Part: the open top of a small teaching robot, carrying its controller, range sensor and face. Datum: robot's middle, x forward, z up from this part's underside.

- Pelvis below: two seats, x −27.7 to −14.3 and 12.9 to 26.3, each 43 wide. M3 pilots at x ±20, y ±12 for screws with 3 mm high heads; a centre groove 4.3 wide, 1.5 deep.
- Controller: 70 × 35 × 1.6 mm, pins 3 mm below it. It slides in from behind and must come out again. Pupils press plugs on from above and pull a USB plug from behind.
- Sensor, facing forward at z = 40: board 45 × 20, two 16 mm cans at 26 mm centres, 12.2 long. A crystal 3.5 high sits between them, and the header's solder joints stand 1.4 out of the board's front at its upper edge; corner holes at ±20.5 across, ±8 up.
- Face plate in front, z −2 to 59, its back flat but for the holes for the cans and a recess 1.2 deep for the crystal.
- Eight servo leads come up at the sides, with plugs 7.8 × 2.5 mm.

Indoor use, frequent falls. Build 100 a year.

The controller settles the layout: two rails with slots 1.9 mm high and 35.4 mm apart, on a 2 mm plate of 75 × 71 mm. The board lies 7.3 mm above the plate, so 3 mm pins clear the 3 mm screw heads by 1.3 mm.

Behind the board, two catches rise 0.8 mm. Each is 28 mm long to its barb and tapers from 3.9 mm, so pressing it down 1 mm strains it by at most 1.5 × 3.9 × 1 / 28² = 0.75 %. A ledge stops it there and takes the push of a plug.

A 2.5 mm wall at the front has 16.4 mm holes for the cans, a window for the crystal and holes for wire ties. Teardrop holes 12.6 mm across let the plugs through.

It is printed in PLA standing on that wall, so the rail slots rise straight; the side windows need supports. The catches then bend across their layers, which is why they are long and have a stop.

The part in CadQuery (millimetres):

```python
"""Deck. Plate, two buttressed rails for the controller, and the wall that carries sensor and face.

Here z is counted from the floor under the robot: the plate's underside, the brief's zero, lies at z = 135.5.
"""

from math import acos, cos, sin
import cadquery as cq

LEAD_IN = 0.4
PELVIS_X = (-27.7, 26.3)
DECK_Z = (135.5, 137.5)
DECK_HALF, DECK_REAR, DECK_HOLE = 35.5, -36.5, 3.4
BOARD_L = 70
BOARD_X, BOARD_Z = 0.8, 144.8  # middle and underside of the controller
SLOT_HALF, SLOT_H, RAIL_INNER = 17.7, 1.9, 16.3
RAIL_BOTTOM, RAIL_TOP, RAIL_CROWN, RAIL_OUTER, RAIL_EAVE = 143.2, 147.9, 18, 22.3, 144.6
BUTTRESS_FOOT, BUTTRESS_R = 30.8, 10
RAIL_GROOVE, RAIL_END_BEVEL = 0.5, 3.3  # groove between eave and buttress; bevel of the eave's rear end
WINDOW_LOW, WINDOW_HIGH = (6.5, 23.5), (4.6, 30.3)  # from the middle, fore and aft
SCALLOP_X, SCALLOP_Y = (8, 26), 19.3
LEAD_HOLE, LEAD_HOLE_R, LEAD_HOLE_TIP = (11.5, 24.8), 6.3, 20
DECK_SCREWS = [(x, y) for x in (-20, 20) for y in (-12, 12)]
KEY_W = 4
KEY_H = 1.2
CATCH_ROOT, CATCH_INNER = -6.5, 15.3  # keeps the controller in its rails
CATCH_SLIT, CATCH_GAP, CATCH_DROP = 0.8, 0.6, 1  # free room beside, over and under it; the ledge under its tip stops it and takes the rest of a push
CATCH_RELIEF, CATCH_PAD, CATCH_RAMP = 0.5, 2.5, 3  # its back lies clear of the controller, which bears only on a pad over that ledge
CATCH_ROOT_T, CATCH_TIP_T = 3.9, 2.4  # tapered, so that it is strained evenly
CATCH_BARB, CATCH_PLAY = 0.8, 0.3  # its square face holds against the pull of a USB plug; a nail presses it down with 3 N
WALL_X, WALL_HALF, WALL_TOP = (36, 38.5), 30, 191
TIE_Y, TIE_Z, TIE_HOLE, TIE_GROOVE = 20.5, (8, 12), 2, 1.5  # heights from the eyes
EYE_Y, EYE_Z, EYE_D = 13, 175.5, 16.4
SENSOR_H = 20
SENSOR_WINDOW_W, SENSOR_ROOM = 14, 0.3  # wall and face give way to the crystal and the header's solder joints


def side_plane(y):
    """Sketches in (x, z); it extrudes toward -y."""
    return cq.Workplane("XZ", origin=(0, y, 0))


def front_plane(x):
    """Sketches in (y, z); it extrudes toward +x."""
    return cq.Workplane("YZ", origin=(x, 0, 0))


def left_and_right(body):
    return body.mirror("XZ", union=True)


def fore_and_aft(body):
    return body.mirror("YZ", union=True)


under, top = DECK_Z
slot_top, length = BOARD_Z + SLOT_H, WALL_X[1] - DECK_REAR
wall_t = WALL_X[1] - WALL_X[0]
barb, back = BOARD_X - BOARD_L / 2 - CATCH_PLAY, BOARD_Z - CATCH_RELIEF

plate = (
    front_plane(DECK_REAR)
    .center(0, (under + top) / 2)
    .rect(2 * DECK_HALF, top - under)
    .extrude(length)
    .edges("|X")
    .fillet(0.7)
)
rail = (
    front_plane(DECK_REAR)
    .moveTo(RAIL_OUTER, RAIL_BOTTOM)
    .lineTo(RAIL_OUTER, RAIL_EAVE)
    .lineTo(RAIL_CROWN, RAIL_TOP)
    .lineTo(RAIL_INNER, RAIL_TOP)
    .lineTo(RAIL_INNER, slot_top)
    .lineTo(SLOT_HALF, slot_top)
    .lineTo(SLOT_HALF, BOARD_Z)
    .lineTo(RAIL_INNER, BOARD_Z)
    .lineTo(RAIL_INNER, top)
    .lineTo(BUTTRESS_FOOT, top)
    .radiusArc((RAIL_OUTER, RAIL_BOTTOM), -BUTTRESS_R)
    .close()
    .extrude(length)
)
deck = plate.union(left_and_right(rail))

groove = [(RAIL_OUTER, RAIL_BOTTOM), (RAIL_OUTER - RAIL_GROOVE, RAIL_BOTTOM), (RAIL_OUTER, RAIL_BOTTOM + RAIL_GROOVE)]
deck = deck.cut(left_and_right(front_plane(DECK_REAR).polyline(groove).close().extrude(WALL_X[0] - DECK_REAR)))
bevel = [(DECK_REAR, RAIL_EAVE), (DECK_REAR + RAIL_END_BEVEL, RAIL_TOP), (DECK_REAR, RAIL_TOP)]
deck = deck.cut(left_and_right(side_plane(RAIL_OUTER).polyline(bevel).close().extrude(RAIL_OUTER - RAIL_INNER)))

# Windows under the rails, scallops in their eaves, teardrop holes for the leads
window = [(WINDOW_LOW[0], top), (WINDOW_LOW[1], top), (WINDOW_HIGH[1], RAIL_BOTTOM), (WINDOW_HIGH[0], RAIL_BOTTOM)]
deck = deck.cut(fore_and_aft(side_plane(DECK_HALF).polyline(window).close().extrude(2 * DECK_HALF)))

scallop = [(WINDOW_HIGH[0], RAIL_OUTER), (SCALLOP_X[0], SCALLOP_Y), (SCALLOP_X[1], SCALLOP_Y), (WINDOW_HIGH[1], RAIL_OUTER)]
scallops = cq.Workplane("XY", origin=(0, 0, RAIL_BOTTOM)).polyline(scallop).close().extrude(RAIL_TOP - RAIL_BOTTOM)
deck = deck.cut(left_and_right(fore_and_aft(scallops)))

reach = LEAD_HOLE_TIP - LEAD_HOLE[0]
angle = acos(LEAD_HOLE_R / reach)
touch = (LEAD_HOLE_R * cos(angle), LEAD_HOLE_R * sin(angle))
lead_holes = (
    cq.Workplane("XY", origin=(*LEAD_HOLE, under))
    .moveTo(*touch)
    .lineTo(reach, 0)
    .lineTo(touch[0], -touch[1])
    .threePointArc((-LEAD_HOLE_R, 0), touch)
    .close()
    .extrude(RAIL_BOTTOM - under)
)
deck = deck.cut(left_and_right(fore_and_aft(lead_holes)))

# Sensor wall with the eye holes, a window between them, and the ways of the four ties
wall = front_plane(WALL_X[0]).center(0, (top + WALL_TOP) / 2).rect(2 * WALL_HALF, WALL_TOP - top).extrude(wall_t)
deck = deck.union(wall)
deck = deck.cut(
    front_plane(WALL_X[0]).center(0, EYE_Z).rect(SENSOR_WINDOW_W, SENSOR_H + 2 * SENSOR_ROOM).extrude(wall_t)
)

# An eye hole has a lead-in at its mouth
eye = (
    cq.Workplane("XY", origin=(WALL_X[0], -EYE_Y, EYE_Z))
    .polyline([(0, 0), (0, EYE_D / 2 + LEAD_IN), (LEAD_IN, EYE_D / 2), (wall_t, EYE_D / 2), (wall_t, 0)])
    .close()
    .revolve(360, (0, 0, 0), (1, 0, 0))
)
deck = deck.cut(left_and_right(eye))

tie_holes = [(s * TIE_Y, EYE_Z + way * z) for s in (-1, 1) for way in (-1, 1) for z in TIE_Z]
deck = deck.cut(front_plane(WALL_X[0]).pushPoints(tie_holes).circle(TIE_HOLE / 2).extrude(wall_t))
tie_grooves = [(s * TIE_Y, EYE_Z + way * sum(TIE_Z) / 2) for s in (-1, 1) for way in (-1, 1)]
deck = deck.cut(
    front_plane(WALL_X[1] - TIE_GROOVE).pushPoints(tie_grooves).rect(TIE_HOLE, TIE_Z[1] - TIE_Z[0]).extrude(TIE_GROOVE)
)

# The rear half of each slot's floor is a springy catch behind the controller: a slit frees its side and its barb, a gap its underside
root, tip = (CATCH_ROOT, back - CATCH_ROOT_T), (DECK_REAR, back - CATCH_TIP_T)
room = [(CATCH_ROOT, BOARD_Z + CATCH_GAP), (barb + 2 * CATCH_SLIT, BOARD_Z + CATCH_GAP), (barb, slot_top), (DECK_REAR, slot_top),
        (DECK_REAR, tip[1] - CATCH_DROP), (CATCH_ROOT, root[1] - CATCH_DROP)]
deck = deck.cut(
    left_and_right(side_plane(SLOT_HALF + CATCH_SLIT).polyline(room).close().extrude(SLOT_HALF + CATCH_SLIT - RAIL_INNER))
)
catch = [tip, root, (-CATCH_ROOT / 2, root[1]), (-CATCH_ROOT / 2, BOARD_Z), (CATCH_ROOT, BOARD_Z), (CATCH_ROOT - CATCH_RAMP, back),
         (barb + CATCH_PAD + CATCH_RAMP, back), (barb + CATCH_PAD, BOARD_Z), (barb, BOARD_Z),
         (barb - 0.1, BOARD_Z + CATCH_BARB), (barb - 0.7, BOARD_Z + CATCH_BARB), (DECK_REAR, BOARD_Z - 0.1)]
deck = deck.union(left_and_right(side_plane(SLOT_HALF).polyline(catch).close().extrude(SLOT_HALF - CATCH_INNER)))

key = [(PELVIS_X[0], under), (PELVIS_X[0], under - KEY_H), (PELVIS_X[1] - 2 * KEY_H, under - KEY_H), (PELVIS_X[1] - KEY_H, under)]
deck = deck.union(side_plane(KEY_W / 2).polyline(key).close().extrude(KEY_W))
deck = deck.cut(
    cq.Workplane("XY", origin=(0, 0, under)).pushPoints(DECK_SCREWS).circle(DECK_HOLE / 2).extrude(top - under)
)

result = deck
```
